This is the right half of a survey drone's body, split on the centre plane; 1,000 a year. Mass matters most. In mm: x from the split, y forward of the wing's leading edge, z above ground.

- Nose: ring 80 across, 3 thick, behind a 68 disc at y 291; axis z 95. A motor 50 across turns ahead of the disc.
- Tail frame: 98 x 95 section, 8 deep, ending at y -717.
- Wing rib: 315 long, nose at z 151.5, pitched 3 degrees, inner face x 118. Tubes of 22 and 12 pass at (y, z) -89, 162 and -199, 157, the wing's wires at -50, 158.
- Equipment frame: outer face x 83, y -31 to -326; floor half width 68, underside z 33.
- Battery tray: half width 68, underside z 44, y -43 to 168; a front end of half width 25 runs on to y 228.
- Electronics shelf: 3 thick, underside z 104; half width 83 at y -326, 60 at y -530.
- Two aerial plates across the split: 30 wide, 44 long, 3 thick; undersides at (y, z) 5, 183 and -539, 157.
- Hatch tongues across the split: 16 wide, 30 long, 3 thick, under the roof; tops at (y, z) 257, 146 and -471, 162.
- Stiffening tube: 6 across, from (78, -345, 98) to (37, -690, 98).
- Landing pad: x 50 to 74, y -308 to 60, top z 21; 177 N.
- Arming button: 12 across at y -620, z 116.
- Access from above to packs and electronics; camera opening 96 x 160 below, at y -125.
- Cooling air.

Light weight and a finished outside point to steamed bead foam in a two-part mould. The split plane lets the inside seats draw toward the seam.

The basic wall is 13 mm, enough to sink the frame, tray and tube seats into. Between seats, windows thin it to 5 mm to save mass. Three ribs left standing across the belly carry the battery tray. For draft their tops fall 0.7 mm from the tray's edge to the split, so glue must fill that gap, or the tray hangs from its edges.

The pad's seat is 22.5 x 368 mm, so 177 N presses the foam at only 0.02 MPa. It starts at x 51.5, which leaves 3 mm of foam between it and the camera opening; from x 50 only 1.5 mm would stand there, too thin for the beads to fill. The pad's designer is asked to start the pad at x 51.5 too, which makes it 22.5 mm wide instead of 24. A fairing sweeps from the body's side out to the wing rib. At the tail, a stepped spigot enters the frame's rim.

Five tapered pegs, 5 mm across at the tip, locate the other half while the glue sets. Two sloping belly vents let air in near the nose and out behind the payload. The roof is cut away over the packs and over the electronics for two hatches.

CAD program (CadQuery, mm):

```python
"""Fuselage right."""

import math
import cadquery as cq

HULL = [(318, 32, 63, 95, 127, 2, 2), (300, 45, 51, 94, 140, 2.2, 2.2), (262, 62, 37, 92, 158, 2.4, 2.7), (200, 80, 25, 90, 175, 2.5, 3.3),
        (130, 91, 18, 90, 186, 2.6, 3.9), (30, 96, 16, 95, 193, 2.6, 4.5), (-110, 97, 16, 98, 196, 2.5, 4.8), (-230, 96, 16, 98, 192, 2.5, 4.8),
        (-320, 94, 18, 98, 186, 2.5, 4.8), (-400, 86, 26, 99, 180, 2.4, 4.3), (-540, 69, 42, 101, 168, 2.4, 3.8), (-710, 49, 59, 104, 154, 2.6, 3.6),
        (-850, 41, 72, 104, 147, 2.5, 2.9), (-1000, 25, 86, 103, 137, 2.3, 2.3), (-1045, 19, 91, 102, 122, 2.1, 2.1),
        (-1062, 12, 95, 102, 112, 2, 2), (-1067, 5, 98, 102, 106, 2, 2)]
NOSE_Y = HULL[0][0]
HULL_WALL = 13
FOAM_DRAFT = 1.5
GAP = 0.3
THIN_WALL, THIN_PANELS = 5, [(76, 232, 50, 200), (-24, 64, 50, 140), (-316, -52, 68, 126), (-185, -108, 154, 200), (-324, -215, 154, 200), (-445, -336, 114, 200),
                             (-608, -336, 0, 89), (-608, -457, 114, 150), (-698, -632, 0, 89), (-698, -632, 107, 200)]  # y from, y to, z from, z to
VENTS, VENT_HALF = [[(285, 30), (262, 30), (232, 62), (255, 62)], [(-375, 15), (-415, 15), (-390, 45), (-350, 45)]], 12  # cooling air, in and out of the belly
FAIRING_BAYS = [[(-108, 146), (-108, 174), (-184, 165), (-184, 146)], [(-214, 144), (-214, 160), (-270, 148), (-270, 142)]]  # y, z
JOINT_Y = -717
JOINT_BAND = 8
HULL_PEGS = [(230, 37), (0, 22.5), (-320, 24.5), (-620, 56.5), (-620, 155)]  # y, z on the seam
BATTERY_HATCH = [(268, 205), (252, 130), (52, 130), (26, 205)]  # y, z of its seam, seen from the side
TOP_HATCH_FRONT, TOP_HATCH_REAR, TOP_HATCH_HALF = -27, -470, 41
TONGUES = {"battery": cq.Location((0, 257, 146), (1, 0, 0), -21), "top": cq.Location((0, -471, 162), (1, 0, 0), 5)}
TONGUE = (16, 30)
MAST, SATELLITE_AERIAL, AERIAL_PLATE = (0, 5, 183), (0, -539, 157), (30, 44)  # undersides of their plates
STIFFENER = [(78, -345, 98), (37, -690, 98)]
PIPS = [(-331, 156), (-438, 150), (-418, 124)]  # y, z of the three studs behind the wing
PAD_X, PAD_Y, PAD_HEIGHT = (51.5, 74), (-308, 60), 21  # leaves 3 of foam beside the camera opening
PLY = 3
BAY_HALF, BAY_FRONT, BAY_FLOOR = 80, -43, 36  # payload bay of 280 x 160 x 110
BAY_REAR, BAY_TOP = BAY_FRONT - 280, BAY_FLOOR + 110
SIDE_LOW = 60
DECK_REAR = -235
FLOOR_HALF = 68
TRAY_Z = 44
TRAY_HALF = 68
TRAY_FRONT = 168
TRAY_TIP = 228
TRAY_BEARERS = [(-10, 20), (78, 102), (140, 164)]  # y from, y to
SHELF_Z = 104
SHELF_REAR = -530
CAMERA_Y = -125  # the payload hangs close to the centre of mass, so that its weight hardly shifts the balance
BELLY_PORT = (96, 160)
SAFETY_SWITCH, SWITCH_D, SWITCH_LENGTH = (-620, 116), 12, 16  # y, z in the right wall, where it is reached from behind with the hatches shut
THRUST_Z = 95
FIREWALL_Y = 291
FIREWALL_D = 68
FIREWALL_SHEET = 2
NOSE_FRAME_D = 80
MOTOR_BELL = 50
WING_AT = cq.Location((0, 0, 151.5), (1, 0, 0), 3)
WING_NOSE, WING_TAIL, WING_SECTION = 0, -315, (0.13, 0.04)  # at the root
TRAILING_EDGE = 3  # blunt, so that the beads fill it
MAIN_SPAR = (-88, 15.5, 22)  # y, z, diameter
REAR_SPAR = (-198, 15.5, 12)
ROOT_X, ROOT_INBOARD, ROOT_PLUG = 129, 11, (-50, 9)
RIB_WEB = 2
RIB_RIM = 1.8


def between(rows, count):
    """Rows at even steps, on curves that pass through the given ones without overshoot."""
    steps = [math.hypot(b[0] - a[0], max(abs(v - u) for u, v in zip(a[1:], b[1:]))) for a, b in zip(rows, rows[1:])]
    rates = [[(v - u) / h for u, v in zip(a, b)] for a, b, h in zip(rows, rows[1:], steps)]
    slopes = [rates[0], *([2 * p * q / (p + q) if p * q > 0 else 0 for p, q in zip(a, b)] for a, b in zip(rates, rates[1:])), rates[-1]]
    out = []
    for i in range(count):
        s, k = i * sum(steps) / (count - 1), 0
        while k < len(steps) - 1 and s > steps[k]:
            s, k = s - steps[k], k + 1
        t, h = s / steps[k], steps[k]
        out.append([(1 + 2 * t) * (1 - t) ** 2 * a + t * (1 - t) ** 2 * h * p + t * t * (3 - 2 * t) * b + t * t * (t - 1) * h * q
                    for a, b, p, q in zip(rows[k], rows[k + 1], slopes[k], slopes[k + 1])])
    return out


def row_at(rows, place):
    """The row at that place, on the straight line between its neighbours."""
    rows = sorted(rows)
    k = min(max(sum(r[0] <= place for r in rows), 1), len(rows) - 1)
    a, b = rows[k - 1], rows[k]
    return [u + (v - u) * (place - a[0]) / (b[0] - a[0]) for u, v in zip(a, b)]


HULL_LINES = between(HULL, 600)


def hull_row(y, wall=0):
    y, half, low, mid, top, above, below = row_at(HULL_LINES, y)
    return y, half - wall, low + wall, mid, top - wall, above, below


def hull_x(y, z, wall=0):
    """Half the fuselage's width at that station and height."""
    _, half, low, mid, top, above, below = hull_row(y, wall)
    n, rise = (above, (z - mid) / (top - mid)) if z > mid else (below, (z - mid) / (low - mid))
    return half * (1 - rise ** n) ** (1 / n)


def hoop(y, half, low, mid, top, above, below):
    """A closed section of the fuselage."""
    fine, points = [], []
    for k in range(241):
        c, s = -math.cos(k * math.pi / 120), -math.sin(k * math.pi / 120)
        n, high = (above, top - mid) if s > 0 else (below, mid - low)
        r = (abs(c) ** n + abs(s) ** n) ** (-1 / n)
        fine.append((half * r * c, y, mid + high * r * s))
    for quarter in range(4):
        arc = fine[60 * quarter:60 * quarter + 61]
        run = [0]
        for a, b in zip(arc, arc[1:]):
            run.append(run[-1] + math.dist(a, b))
        points += [cq.Vector(*row_at([(s, *p) for s, p in zip(run, arc)], run[-1] * k / 6)[1:]) for k in range(6)]
    return cq.Wire.assembleEdges([cq.Edge.makeSpline(points, periodic=True, parameters=list(range(25)))])


def hull(front, rear, wall=0, count=26):
    """The fuselage between two stations, as a solid; with wall, the room inside it."""
    rows = [hull_row(y, wall) for y in (front, *(r[0] for r in HULL_LINES if rear + 1 < r[0] < front - 1), rear)]
    return cq.Solid.makeLoft([hoop(*r) for r in between(rows, count)])


def foil_point(u, nose, tail, thick, camber, edge=TRAILING_EDGE):
    """(y, z) on a NACA four-digit section; u runs from -1, under the trailing edge, round the nose to 1."""
    f, chord = u * u, nose - tail
    half = 5 * thick * (0.2969 * abs(u) - 0.126 * f - 0.3516 * f ** 2 + 0.2843 * f ** 3 - 0.1036 * f ** 4)
    mean = camber * (1 - ((f - 0.4) / (0.4 if f < 0.4 else 0.6)) ** 2)
    return nose - f * chord, mean * chord + math.copysign(half * chord + edge / 2 * f, u)


def closed_spline(points):
    return cq.Wire.assembleEdges([cq.Edge.makeSpline(points, parameters=list(range(len(points)))), cq.Edge.makeLine(points[-1], points[0])])


def corners(u0, u1, v0, v1):
    return [(u0, v0), (u1, v0), (u1, v1), (u0, v1)]


def centred(u, v, width, height):
    return corners(u - width / 2, u + width / 2, v - height / 2, v + height / 2)


def both_halves(points):
    """An outline from its right half."""
    return points + [(-u, v) for u, v in reversed(points) if u]


def outline_of(points, level, radius=0, grow=0):
    """A polygon with round corners at that level, its sides moved outward by grow."""
    points = [cq.Vector(u, v, 0) for u, v in points]
    turn = math.copysign(1, sum(a.cross(b).z for a, b in zip(points, points[1:] + points[:1])))
    normals = [(b - a).normalized().cross(cq.Vector(0, 0, turn)) for a, b in zip(points, points[1:] + points[:1])]
    wire = cq.Wire.makePolygon([p + (m + n) * (grow / (1 + m.dot(n))) + cq.Vector(0, 0, level)
                                for p, m, n in zip(points, normals[-1:] + normals, normals)], close=True)
    if not radius:
        return wire
    face = cq.Face.makeFromWires(wire)
    return face.fillet2D(radius, face.Vertices()).outerWire()


def drafted(points, floor, mouth, plane=cq.Plane.XY(), radius=0, draft=FOAM_DRAFT, grow=0):
    """A prism that has this outline at floor and widens toward mouth, both measured from the plane."""
    ends = (floor, grow), (mouth, grow + abs(mouth - floor) * math.tan(math.radians(draft)))
    return cq.Solid.makeLoft([outline_of(points, level, radius, more).moved(cq.Location(plane)) for level, more in ends], True)


def cone(centre, d, floor, mouth, plane=cq.Plane.YZ(), draft=FOAM_DRAFT):
    """A round pin or hole, d across at floor, that widens toward mouth."""
    base = cq.Plane(plane.toWorldCoords((*centre, floor)), plane.xDir + plane.yDir * 0.6, plane.zDir * (mouth - floor))
    depth = abs(mouth - floor)
    if draft:
        pin = cq.Solid.makeCone(d / 2, d / 2 + depth * math.tan(math.radians(draft)), depth)
    else:
        pin = cq.Solid.makeCylinder(d / 2, depth)
    return pin.moved(cq.Location(base))


def spot(place, *point):
    """A point of a placed piece, in the product's frame."""
    return [round(v, 3) for v in (place * cq.Location(cq.Vector(*point))).toTuple()[0]]


def loft_sides(rings, ruled=False):
    """The faces that run from ring to ring, without the flat ends."""
    return [face for face in cq.Solid.makeLoft(rings, ruled).Faces() if face.BoundingBox().xlen > 0.1]


def wing_fairing():
    """Sweeps from the root rib into the fuselage's side, and ends just under its skin."""
    face_x = ROOT_X - ROOT_INBOARD
    rails = []
    for k in range(-12, 13):
        rib = cq.Vector(*spot(WING_AT, face_x, *foil_point(k / 12, WING_NOSE, WING_TAIL, *WING_SECTION)))
        land = cq.Vector(*spot(WING_AT, 0, *foil_point(k / 12, WING_NOSE + 26, WING_TAIL - 55, 0.146, 0.022, 8)))
        rails.append((rib, cq.Vector(hull_x(rib.y, rib.z), rib.y, rib.z), cq.Vector(hull_x(land.y, land.z, 2.5), land.y, land.z)))
    rings = [closed_spline([a * (1 - t) ** 2 + b * (2 * t * (1 - t)) + c * (t * t) for a, b, c in rails]) for t in (0, 0.25, 0.5, 0.75, 1)]
    buried = closed_spline([cq.Vector(10, c.y, c.z) for _, _, c in rails])
    faces = [cq.Face.makeFromWires(rings[0]), *loft_sides(rings), *loft_sides([rings[-1], buried], True), cq.Face.makeFromWires(buried)]
    return cq.Solid.makeSolid(cq.Shell.makeShell(faces)).fix()


def battery_hatch_cut():
    return drafted(BATTERY_HATCH, 105, -5, cq.Plane.YZ(), 10)


def top_hatch_cut():
    half = [(0, TOP_HATCH_FRONT), (TOP_HATCH_HALF, TOP_HATCH_FRONT - 3), (TOP_HATCH_HALF - 9, TOP_HATCH_REAR + 3), (0, TOP_HATCH_REAR)]
    return drafted(both_halves(half), 152, 202, radius=14, draft=12)


def side_pocket(points, depth, radius=0, grow=0):
    """A recess in a fuselage half, moulded from the seam; points are (y, z)."""
    return drafted(points, depth, -5, cq.Plane.YZ(), radius, grow=grow)


def tongue_seat(hatch):
    return drafted(centred(0, 0, *TONGUE), 0, -10, grow=GAP, draft=5).moved(TONGUES[hatch])


def side_plate_outline():
    top = BAY_TOP + PLY
    return [(BAY_FRONT + 12, SIDE_LOW), (BAY_FRONT + 12, top), (DECK_REAR, top), (BAY_REAR - PLY, 130), (BAY_REAR - PLY, SIDE_LOW)]


def wall_groove(front, rear, low, high):
    """A level groove in the inside wall; its floor runs straight from front to rear, each (x, y)."""
    along = (cq.Vector(*front, 0) - cq.Vector(*rear, 0)).normalized()
    plane = cq.Plane((*rear, 0), along, along.cross(cq.Vector(0, 0, 1)))
    return drafted(corners(0, math.dist(front, rear), low, high), 0, -14, plane, draft=9)


def over_the_bearers(room):
    """That room, less the ribs across the belly on which the battery tray lies"""
    return room.cut(*(drafted(corners(*span, 0, TRAY_Z), -6, 100, cq.Plane.YZ(), draft=0.6, grow=-0.78) for span in TRAY_BEARERS))


def fuselage_pockets():
    """Seats of the frame, trays, spars and nose frame"""
    plug_y, plug_z = spot(WING_AT, 0, *ROOT_PLUG)[1:]
    nose = cq.Plane((0, FIREWALL_Y, THRUST_Z), (-1, 0, 0), (0, 1, 0))
    (fx, fy, fz), (rx, ry, _) = STIFFENER
    thin_room = hull(FIREWALL_Y - 8, JOINT_Y - 2, THIN_WALL)  # the wall is thinned from inside, within the panels
    pockets = [side_pocket(corners(BAY_REAR - PLY, BAY_FRONT + PLY, BAY_FLOOR, BAY_TOP - 2), BAY_HALF + 0.2, grow=GAP),
               side_pocket(corners(BAY_REAR - PLY, BAY_FRONT + PLY, BAY_FLOOR - PLY, BAY_TOP), FLOOR_HALF, grow=0.05),
               side_pocket(side_plate_outline(), BAY_HALF + PLY, grow=1),
               over_the_bearers(side_pocket([(BAY_FRONT - 5, TRAY_Z - 2), (TRAY_FRONT, TRAY_Z - 2), (TRAY_FRONT, 141), (40, 160), (BAY_FRONT - 5, 160)], TRAY_HALF + GAP, grow=GAP)),
               side_pocket(corners(TRAY_FRONT - 10, TRAY_TIP + 1, TRAY_Z, 80), 26),
               side_pocket(centred(plug_y, plug_z, 42, 20), 122, 4),
               cone((0, 0), MOTOR_BELL + 6, 0, 35, nose, 0), cone((0, 0), FIREWALL_D + 1, -16, 5, nose, 0),
               cone((0, 0), NOSE_FRAME_D + 0.1, -FIREWALL_SHEET - PLY, -FIREWALL_SHEET, nose, 0),
               wall_groove((fx + 3.15, fy + 1), (rx + 2.9, ry - 1), fz - 2.6, fz + 2.6),
               wall_groove((BAY_HALF + PLY, BAY_REAR - PLY), (60, SHELF_REAR), SHELF_Z, SHELF_Z + PLY),
               side_pocket(corners(CAMERA_Y - BELLY_PORT[1] / 2, CAMERA_Y + BELLY_PORT[1] / 2, 8, 40), BELLY_PORT[0] / 2 + 0.5, grow=0.5),
               tongue_seat("battery"), tongue_seat("top"), *(side_pocket(vent, VENT_HALF) for vent in VENTS),
               *(thin_room.intersect(side_pocket(corners(*panel), 100)) for panel in THIN_PANELS), *(side_pocket(bay, 112, 2) for bay in FAIRING_BAYS)]
    for spar_y, spar_z, d in (MAIN_SPAR, REAR_SPAR):
        (y, z), ear = spot(WING_AT, 0, spar_y, spar_z)[1:], d / 2 + 3.5
        pockets += [cone((y, z), d + 0.1, 122, 70, draft=1), side_pocket(corners(y - ear, y + ear, 125, z + ear), BAY_HALF + PLY + 0.2, ear - 0.5)]
    for x, y, z in (MAST, SATELLITE_AERIAL):
        pockets += [side_pocket(corners(y - AERIAL_PLATE[1] / 2, y + AERIAL_PLATE[1] / 2, z - 12, z + PLY), AERIAL_PLATE[0] / 2),
                    cone((x, y), 12, z, z + 18, cq.Plane.XY(), 0)]
    return pockets + [side_pocket(corners(-30, 45, 170, MAST[2] + 0.3), 3)]  # room for the hatches' bolts


def pad_seat():
    return drafted(corners(*PAD_Y, 0, PAD_HEIGHT), PAD_X[0], 100, cq.Plane.YZ())


def fuselage_skin():
    return hull(NOSE_Y, JOINT_Y + JOINT_BAND)


def fuselage_room():
    return hull(FIREWALL_Y - 8, JOINT_Y - 2, HULL_WALL)


def fuselage_hollows():
    return [over_the_bearers(fuselage_room()), battery_hatch_cut(), top_hatch_cut(), *fuselage_pockets()]


def fuselage_outside():
    half = (
        cq.Workplane(obj=fuselage_skin())
        .union(joint_band(RIB_RIM + 0.1, RIB_WEB, JOINT_BAND + 4))  # spigot for the tail joint's frame
        .union(wing_fairing())
    )
    for at in PIPS:
        half = half.union(cone(at, 5, hull_x(*at) + 3, hull_x(*at) - 5, draft=5))
    right_side = cq.Workplane("XY").box(200, 2000, 600, centered=(False, True, True))
    return half.intersect(right_side).cut(pad_seat())


def fuselage_half():
    half = fuselage_outside()
    for hollow in fuselage_hollows():
        half = half.cut(hollow)
    return half


def seam_pegs(places):
    return [cone(at, 5, -5, 1, draft=4) for at in places]


def switch_hole():
    return cone(SAFETY_SWITCH, SWITCH_D, hull_x(*SAFETY_SWITCH) + 3, hull_x(*SAFETY_SWITCH) - SWITCH_LENGTH - 3, draft=0.6)


def joint_band(wall, start, end):
    """The outline of the tail joint less wall, between two distances ahead of it; it widens away from the joint."""
    return cq.Solid.makeLoft([hoop(JOINT_Y + d, *hull_row(JOINT_Y + 4, wall - abs(d) * 0.03)[1:]) for d in (start, end)], True)


shell = fuselage_half().cut(switch_hole())
for peg in seam_pegs(HULL_PEGS):
    shell = shell.union(peg)

result = shell
```
